This plate closes the top of a robot's bumper and ties its curved outer wall to the bracket that mounts it, where the robot may push against an obstacle with 1,000 N. With x from the centreline, y forward from the frame's front plate and z from the floor, the wall's outside runs at x ±288 and y 97 with 110 mm corners, its sides reach back to y −33 and its upper edge is at z 102; the bracket lies at y 0 to 4 and stands up through the plate's level between x ±84. A scanner's 68 mm head rises at x 0, y 52, with its window starting at z 104, which nothing may stand above, and the nose cover's sides begin at y −35. Shins and hands meet the outer rim, and 50 plates are made a year.

The plate works in its own plane, so thin flat steel is enough: 2 mm S235, laser-cut and welded to wall and bracket. It fills z 102 to 104 exactly, under the scanner's window. Across the scanner's hole 461 mm of plate remain, and 1,000 N spread along the front gives about 1 MPa. A post at the middle is worse, because only 9 mm of plate lie ahead of the hole. Taken as a beam 72 long and held at both ends, this strip bears 9 N m; with the wall welded under it, 2 x 62 mm, its section modulus is 47 mm³, which gives about 190 MPa. That is under the 235 of S235, with little to spare.

The outline follows the wall, with the same 110 mm corners. Two ears 35 wide run back along the sides to y −33, so the wall is closed to its ends, and stop 2 mm short of the cover.

The scanner's hole is 72, which leaves 2 mm round the head. The rear edge has a shallow notch with 0.1 mm play, where the bracket stands up; this places the two for welding.

After welding, the upper outer rim is ground to a 1.5 mm radius, because this is the edge that shins and hands touch.

CAD program (OpenSCAD, mm):

```openscad
// Bumper top. Forward is -y here, and the front plate's face, the brief's y 0, lies at y = -296; z counts from the floor.

$fn = 96;
eps = 0.01;

CHEEK_Y = -261;
BUMPER_X = 288;
BUMPER_Y = -393;
BUMPER_R = 110;
BUMPER_Z = [40, 104];
BUMPER_T = 2;
BUMPER_END = CHEEK_Y - 2;
BUMPER_ROUND = 1.5;
SCANNER_Y = -348;
SCANNER_HEAD = 68;
SCANNER_HOLE = SCANNER_HEAD + 4;
FRONT_Y = -296;
TAB_PLAY = 0.1;
MOUNTING_T = 4;
UPSTAND_X = 84;
SCANNER_BACK = FRONT_Y - MOUNTING_T;

EAR = BUMPER_X - 35;
EAR_R = 3;      // ear tips, on the inside
RECESS_R = 8;   // corners between the ears and the back edge
MARGIN = 10;    // the plan reaches this far past the rounded rim


// A rectangle between two pairs of limits.
module span(u0, u1, v0, v1) {
    translate([u0, v0]) square([u1 - u0, v1 - v0]);
}

module tab_slot(u0, u1, v0, v1) {
    span(u0 - TAB_PLAY, u1 + TAB_PLAY, v0 - TAB_PLAY, v1 + TAB_PLAY);
}

// A disc with its upper edge rounded, for the front corners.
module corner_disc() {
    rotate_extrude($fn = 360)
        polygon(concat(
            [[0, 0], [BUMPER_R, 0]],
            [for (i = [0:16]) let (a = 90 * i / 16)
                [BUMPER_R - BUMPER_ROUND + BUMPER_ROUND * cos(a),
                 BUMPER_T - BUMPER_ROUND + BUMPER_ROUND * sin(a)]],
            [[0, BUMPER_T]]
        ));
}

// The plate with its rounded front and sides, running on past the back.
module rounded_plate() {
    hull()
        for (x = [-1, 1], y = [BUMPER_Y + BUMPER_R, BUMPER_Y + 2 * BUMPER_R])
            translate([x * (BUMPER_X - BUMPER_R), y, 0]) corner_disc();
}

// The back edge with its ears, the scanner's hole and the upstand's slot.
module plan() {
    difference() {
        offset(r = EAR_R) offset(r = -EAR_R - RECESS_R) offset(delta = RECESS_R)
            difference() {
                span(-BUMPER_X - MARGIN, BUMPER_X + MARGIN, BUMPER_Y - MARGIN, BUMPER_END);
                span(-EAR, EAR, FRONT_Y - 1, BUMPER_END + MARGIN);
            }
        translate([0, SCANNER_Y]) circle(d = SCANNER_HOLE, $fn = 192);
        tab_slot(-UPSTAND_X, UPSTAND_X, SCANNER_BACK, FRONT_Y);
    }
}

translate([0, 0, BUMPER_Z[1] - BUMPER_T])
    intersection() {
        rounded_plate();
        translate([0, 0, -eps]) linear_extrude(BUMPER_T + 2 * eps) plan();
    }
```
